The upper of a standing figure's foot closes over the ankle joint. Heights start at the floor under the ankle; the toe points along -y.

- Sole plate: top at 2 mm, 28 mm wide, reaching 29 mm to the toe and 18 mm to the heel. Corner radii are 11.9 mm at the toe and 9.8 mm at the heel.
- The sole's posts end at height 5 mm and carry 2 mm pins, 3.5 mm long, at (±6, -19) and (0, 12.4).
- The ankle axis runs along y at height 9 mm. A soft bush, 7 mm square and 5 mm long, lies at y -10.2, and a 4 mm peg needs a hard seat near y 7. The sole holds the lower half of both.
- The shin, 12 mm square, rises through the top. It must tip 20° to each side and stop there. Its upper end carries the knee's two 4 mm pegs in one piece with it, 18.4 mm across their ends along x.
- The thigh's round end is 22.5 mm above the floor with the shin upright.
- The bush slips at up to 125 N mm. 20,000 a year, for either foot.

An open-bottomed ABS shell with 1.5 mm walls can be moulded with a straight core, and it lets the ankle go in from below before the sole shuts it.

The outline starts as the sole's and draws in upward, most of all at the toe, to a top at 18.5 mm. With the foot tipped 20° the rounded top edge rises to about 21.7 mm, still under the thigh.

The opening is the stop. At the top it lies 9.5 mm above the ankle, so a 12 mm shin at 20° needs 6 / cos 20° + 9.5 × tan 20° = 9.8 mm each way. It is cut to that, and to 12.4 mm fore and aft. On the way in from below, the knee's pegs pass it with 9.8 - 9.2 = 0.6 mm to spare at each end.

Inside hang the upper half of the bush's pocket, a 1.2 mm web that seats the plain peg, and three 4.2 mm bosses with crush ribs that grip the sole's pins.

The model, in FreeCAD:

```python
"""Shoe."""

import math

import FreeCAD as App
import Part
from FreeCAD import Vector

WALL = 1.5
THIN = 1.2
RIB_DRAFT = 0.6
LEAD_IN = 0.3
CRUSH = 0.2  # a pin is so much larger than the circle inside its socket's crush ribs: twice a moulding's tolerance
SNUG = 0.06  # a side, round what is trapped between two shells
PLAY = 0.2
PIN = 2
BOSS = 4.2
GRIP = 2.8  # the straight part of a long pin or seat; the rest has draft
PEG = 4
BUSH = 7
BUSH_LENGTH = 5
CRADLE_WALL = 1.2
ANKLE_HEIGHT = 9
SHIN_HALF = 6
LEG_SWING = 20
SOLE, SHOE_TOP = 2, 18.5
SHOE_LEVELS = [(SOLE, 14, 29, 18), (7, 13.85, 28.4, 17.8), (11, 13.5, 25.6, 17.2), (15, 12.9, 20, 16), (SHOE_TOP, 12.2, 14, 14)]  # level, half width, toe, heel
SOLE_PINS, SOLE_POST = [(-6, -19), (6, -19), (0, 12.4)], 5
ANKLE_BUSH_Y = 10.2

UP = Vector(0, 0, 1)


def rise(run, angle=RIB_DRAFT):
    return abs(run) * math.tan(math.radians(angle))


def outline(level, *corners):
    """A wire through corners (x, y), or (x, y, radius) where a right angle is round."""
    spots = [Vector(x, y, level) for x, y, *radius in corners]
    bends = []
    for k, (x, y, *radius) in enumerate(corners):
        spot = spots[k]
        if radius and radius[0] > 0:
            back = (spots[k - 1] - spot).normalize() * radius[0]
            ahead = (spots[(k + 1) % len(spots)] - spot).normalize() * radius[0]
            bends.append((spot + back, spot + (back + ahead) * (1 - math.sqrt(0.5)), spot + ahead))
        else:
            bends.append((spot,))
    edges = []
    for k, bend in enumerate(bends):
        edges.append(Part.LineSegment(bends[k - 1][-1], bend[0]).toShape())
        if len(bend) == 3:
            edges.append(Part.Arc(*bend).toShape())
    return Part.Wire(edges)


def both_sides(level, *corners):
    return outline(level, *corners, *[(-x, *rest) for x, *rest in reversed(corners)])


def oblong(level, x0, x1, y0, y1, radius=0):
    return outline(level, (x0, y0, radius), (x1, y0, radius), (x1, y1, radius), (x0, y1, radius))


def pull(start, end):
    """A solid with draft between two outlines."""
    return Part.makeLoft([start, end], True, True)


def rib(x0, x1, y0, y1, top, root, radius=0):
    """A rib or pad that has these sizes at its top and thickens toward its root."""
    more = rise(top - root)
    return pull(
        oblong(root, x0 - more, x1 + more, y0 - more, y1 + more, radius and radius + more),
        oblong(top, x0, x1, y0, y1, radius),
    )


def boss(diameter, top, root):
    return Part.makeCone(diameter / 2, diameter / 2 + rise(top - root), root - top, Vector(0, 0, top))


def ribbed(level, inset=0):
    """A faceted hole that clears its pin, with a crush rib on every other facet. Only the ribs yield, so the boss doesn't crack."""
    ribs = 4
    flat = (PIN + PLAY) / 2 - inset
    high = (PLAY + CRUSH) / 2 + inset * (math.sqrt(2) - 1)
    corner = rise(flat, 90 / ribs)
    facet = [(flat, -corner), (flat, -high), (flat - high, 0), (flat, high), (flat, corner)]
    spots = [App.Rotation(UP, 360 * k / ribs).multVec(Vector(x, y, 0)) for k in range(ribs) for x, y in facet]
    return outline(level, *[(spot.x, spot.y) for spot in spots])


def ribbed_seat(mouth, floor):
    r = PIN / 2
    grip = Part.Face(ribbed(mouth)).extrude(Vector(0, 0, GRIP))
    rest = pull(ribbed(mouth + GRIP), ribbed(floor, rise(floor - mouth - GRIP)))
    lead_in = Part.makeCone(r + 0.15, r - 0.15, LEAD_IN, Vector(0, 0, mouth))
    lead_in = lead_in.rotated(Vector(0, 0, 0), UP, 22.5)  # the seam lies in a corner of the hole
    return [grip, rest, lead_in]


def sockets(spots, top, root):
    socket = boss(BOSS, top, root).cut(ribbed_seat(top, root))
    return [socket.translated(Vector(x, y, 0)) for x, y in spots]


def rod(diameter, reach):
    """A round along X."""
    return Part.makeCylinder(diameter / 2, 2 * reach, Vector(reach, 0, 0), Vector(-1, 0, 0))


def cradle(root):
    """Half the pocket of a bush that lies along X in the seam between two shells."""
    x, y = BUSH_LENGTH / 2 + SNUG, BUSH / 2 + SNUG
    less = rise(root)
    block = rib(-x - CRADLE_WALL, x + CRADLE_WALL, -y - CRADLE_WALL, y + CRADLE_WALL, 0, root)
    pocket = pull(oblong(0, -x, x, -y, y), oblong(root, -x + less, x - less, -y + less, y - less))
    rest = rib(-THIN / 2, THIN / 2, -y - PLAY, y + PLAY, BUSH / 2 + SNUG, root)
    return block.cut(pocket).fuse(rest).cut(rod(PEG + 2 * PLAY, 2 * x)).removeSplitter()


def plain_seat(root):
    """Half the bearing of the peg that has no bush."""
    return rib(-CRADLE_WALL / 2, CRADLE_WALL / 2, -PEG, PEG, 0, root).cut(rod(PEG + PLAY, PEG)).removeSplitter()


def shoe_outline(level, half, toe, heel):
    return both_sides(level, (half, -toe, 0.85 * half), (half, heel, 0.7 * half))


def shoe_form(inset=0):
    """Upright, with the toe toward -Y."""
    levels = [(z - inset * (z - SOLE) / (SHOE_TOP - SOLE), half - inset, toe - inset, heel - inset) for z, half, toe, heel in SHOE_LEVELS]
    levels[0] = (SOLE - 1, *levels[0][1:])
    form = Part.makeLoft([shoe_outline(*sizes) for sizes in levels], True, False, False, 8)
    top_edges = [e for e in form.Edges if abs(e.CenterOfMass.z - (SHOE_TOP - inset)) < 0.001]
    form = form.makeFillet(2 - inset, top_edges)
    return form.cut(Part.makeBox(100, 100, SOLE, Vector(-50, -50, 0)))


def ankle_seats(root):
    """The bush's cradle toward the toe and the plain seat toward the heel."""
    seats = [
        (cradle(root - ANKLE_HEIGHT), -ANKLE_BUSH_Y),
        (plain_seat(root - ANKLE_HEIGHT), ANKLE_BUSH_Y - (BUSH_LENGTH + CRADLE_WALL) / 2),
    ]
    return [seat.rotated(Vector(0, 0, 0), UP, 90).translated(Vector(0, y, ANKLE_HEIGHT)) for seat, y in seats]


core = shoe_form(WALL / 2)
fittings = [fitting.common(core) for fitting in ankle_seats(SHOE_TOP) + sockets(SOLE_PINS, SOLE_POST, SHOE_TOP)]

part = shoe_form().cut(shoe_form(WALL)).fuse(fittings)
half = SHIN_HALF / math.cos(math.radians(LEG_SWING)) + rise(SHOE_TOP - ANKLE_HEIGHT, LEG_SWING)  # the opening's sides stop the shin
part = part.cut(rib(-half, half, -SHIN_HALF - PLAY, SHIN_HALF + PLAY, SHOE_TOP, SHOE_TOP - 2 * WALL, 0.8))

result = part
Part.show(result)
```
